The user of a small air cylinder must be able to read its type, its 10 bar limit and its range of 5 to 60 °C on the body.

- Surface: one long corner of a hard-anodised aluminium body, 38.5 mm long. The corner is bevelled by 2.2 mm at 45 degrees, with 0.4 mm edge radii.
- Beside the bevel, a flat strip 4.3 mm wide runs along the top and one 4.5 mm wide along the side. Beyond them lie grooves, which the marking may not bridge.
- Neighbouring cylinders stand close, so it may add no more than 0.5 mm.
- It meets greasy fingers and must not lift at its ends.
- Applied by hand, 10,000 a year.

No single flat beside the grooves is wide enough for the text, so the label wraps over the corner and uses both strips and the bevel.

It is self-adhesive PET film, 0.1 mm thick: it bends round the 0.4 mm edges, resists grease and adds almost nothing to the width. A steel-rule die cuts it, which is cheap for a plain outline.

Each leg is 4 mm wide, so it ends short of the grooves at 4.3 and 4.5 mm. With the bevel's 3.1 mm between them, the printed strip is about 11 mm wide. At 30 mm long it leaves 8.5 mm of the body free, so hand placement need not be exact lengthwise. Across the corner it must be: a shift of 0.3 mm brings the label's edge to the top groove. So it is laid on by hand in a simple nest, which holds the body and has a stop for that edge.

The four corners are rounded to 2 mm, because a sharp corner is where film starts to peel.

The model, in FreeCAD:

```python
"""Label. Film wrapped over a corner rail; the origin is the corner of the square, at the label's front end."""

import math
import FreeCAD as App
import Part
from FreeCAD import Vector

BEVEL = 2.2
CORNER_R = 0.4
LABEL_LENGTH, LABEL_T, LABEL_R = 30, 0.1, 2
LABEL_LEG = 4

reach = BEVEL + LABEL_LEG

# centres of the rounded corners at the two ends of the bevel
setback = BEVEL + CORNER_R * math.tan(math.radians(22.5))
low = Vector(-CORNER_R, -setback, 0)
high = Vector(-setback, -CORNER_R, 0)


def polar(centre, radius, angle):
    a = math.radians(angle)
    return centre + Vector(radius * math.cos(a), radius * math.sin(a), 0)


def skin(radius):
    """One side of the film, from the lower end to the left end."""
    out = radius - CORNER_R
    start, end = Vector(out, -reach, 0), Vector(-reach, out, 0)
    a = [polar(low, radius, angle) for angle in (0, 22.5, 45)]
    b = [polar(high, radius, angle) for angle in (45, 67.5, 90)]
    edges = [
        Part.LineSegment(start, a[0]).toShape(),
        Part.Arc(*a).toShape(),
        Part.LineSegment(a[2], b[0]).toShape(),
        Part.Arc(*b).toShape(),
        Part.LineSegment(b[2], end).toShape(),
    ]
    return edges, start, end


outer, outer_start, outer_end = skin(CORNER_R + LABEL_T)
inner, inner_start, inner_end = skin(CORNER_R)
edges = outer + [Part.LineSegment(outer_end, inner_end).toShape()]
edges += inner[::-1] + [Part.LineSegment(inner_start, outer_start).toShape()]
section = Part.Face(Part.Wire(edges))

label = section.extrude(Vector(0, 0, LABEL_LENGTH))
label = label.makeFillet(LABEL_R, [e for e in label.Edges if abs(e.Length - LABEL_T) < 1e-4])

result = label
Part.show(result)
```
